In a harvester head, a sliding member carries the delimbing knives 500 mm out of a beam that is 88.9 x 114.3 mm inside. Heights are from its lower end. Four guide pads, 7.94 mm thick on 1.21 mm shims, are screwed to its faces at 26 mm, each with two M6 screws 36 mm apart; four more in the beam's mouth bear on it at 768 mm when in and 268 mm when out. A hydraulic cylinder 50 mm across lies inside it, and its 58 mm wide rod eye takes a 25 mm cross pin at 832 mm. A bronze collar near the cylinder's head, 58.45 x 83.85 mm, runs along the inside of the member and steadies the cylinder. The knife carriage joins its sides above 798 mm and is capped at 906 mm. A stalled branch pushes with 22.6 kN at any point round a 220 mm stem, whose centre lies 332 mm in front of the axis. It runs in grease outdoors; 150 a year.

The cylinder must fit inside and the pads outside, which points to rectangular tube. A section of 69.85 x 95.25 x 5 mm leaves 59.85 mm for the 58 mm eye. It also leaves 9.5 mm on each side for pad and shim, with 0.75 mm of play across the slide.

The longer side runs front to back, in the plane of the main bending. The worst branch sits obliquely, 402 mm forward and 85 mm aside, and bends the tube with 9.1 kN m forward and 1.9 kN m sideways. Together they give about 286 MPa at a corner, against 355 MPa yield for S355.

This section is not a stock size, so seamless tube is drawn to order, about 1.6 t a year. It has no weld bead inside, which could jam on the eye, with 0.9 mm of room on each side, or on the collar, with 0.7 mm. The tube is sawn to 906 mm and drilled in a jig. The pad screws go into threads tapped straight into the 5 mm wall, at the lower end where the bending has died away. The cross pin passes through both sides. The faces that the pads run on stay free of paint, which would rub off into the grease.

The part in CadQuery (millimetres):

```python
"""Slide tube. Its lower end lies at z = 206, and the stem lies toward -y. Below z = 1004, where the knife carriage joins it, its four faces are bare of paint and run in grease."""

import cadquery as cq

PIN_D = 25
TUBE_W, TUBE_D, TUBE_WALL, TUBE_R, TUBE_Z, TUBE_TOP = 69.85, 95.25, 5, 10, 206, 1112
STROKE_EYE_Z = 1038
PAD_L = 50
PAD_SCREW_X = 18
LOWER_PAD_Z = TUBE_Z + PAD_L / 2 + 1

PAD_SCREWS = [(PAD_SCREW_X, 0), (-PAD_SCREW_X, 0)]


def cross_holes(plane, z, points, diameter):
    """Round cutters that pass through both opposite walls of the tube at a height."""
    return (
        cq.Workplane(plane, origin=(0, 0, z))
        .pushPoints(points)
        .circle(diameter / 2)
        .extrude(TUBE_D, both=True)
    )


piece = (
    cq.Workplane("XY", origin=(0, 0, TUBE_Z))
    .rect(TUBE_W, TUBE_D)
    .extrude(TUBE_TOP - TUBE_Z)
    .edges("|Z")
    .fillet(TUBE_R)
    .faces("|Z")
    .shell(-TUBE_WALL)
)
piece = piece.cut(cross_holes("YZ", STROKE_EYE_Z, [(0, 0)], PIN_D))
for plane in ("YZ", "XZ"):
    piece = piece.cut(cross_holes(plane, LOWER_PAD_Z, PAD_SCREWS, 6))

result = piece
```
